The backup battery of a window robot stands loose in a pocket. Something has to keep it from rattling once the housing is shut. Datum: the middle of the battery's top face.

- The battery weighs 72 g. Its top is 24 x 50 mm, with edges rounded by 2 mm, and it has a soft plastic sleeve.
- Two ribs of the housing's lid, 1.4 mm thick, cross the battery's full width at 10 mm to either side of the datum. They end 2 mm above it.
- The robot is used upright and carried in any position.
- Cells swell a little with age and must not be squeezed hard.
- Battery and lid are both replaceable.
- One for each of 50,000 robots a year.

The gap of 2 mm has to be filled with something that gives way when the cells swell, so I use a piece of foam. At 3 mm thick it is squeezed by 1 mm under the ribs. It still presses if the gap turns out some tenths larger, and it yields if the battery grows.

Only the two narrow ribs touch it. They sink in locally over about 2 × 1.4 × 16 = 45 mm², so the force stays small, yet it must exceed the battery's own weight of 0.7 N when the robot is carried with its lid down. That takes 0.7 N / 45 mm² = 16 kPa from foam squeezed by a third. A very soft foam of 3 kPa would give only 0.13 N and let the battery move, so the foam has to be one of about 40 kPa at that squeeze. It presses with 1.8 N, which is still gentle on the cells and leaves a reserve for foam that slackens with age. The foam also spreads the rib edges, which would otherwise press on the sleeve.

The pad is 38 mm long, so it reaches 8 mm beyond each rib and leaves room for error in placing it. At 16 mm wide it stays on the flat of the battery's top, clear of the rounded edges. Adhesive on one side holds it to the battery, so it is in place before the lid closes. The corners are rounded by 2 mm so that they don't peel. A steel-rule die cuts it.

CAD program (build123d, mm):

```python
"""Battery pad."""

from functools import cache
from build123d import *

BATTERY_PAD_T = 3.0
BATTERY_PAD = (16.0, 38.0, 2.0)


def rounded(width, height, radius=0, at=(0, 0), grow=0):
    with BuildSketch() as sketch:
        with Locations(at):
            if radius:
                RectangleRounded(width + 2 * grow, height + 2 * grow, radius + grow)
            else:
                Rectangle(width + 2 * grow, height + 2 * grow)
    return sketch.sketch


def die_cut(outline, thickness):
    with BuildPart() as blank:
        extrude(outline, thickness)
    return blank.part


@cache
def make_battery_pad():
    return die_cut(rounded(*BATTERY_PAD), BATTERY_PAD_T)


result = make_battery_pad()
```
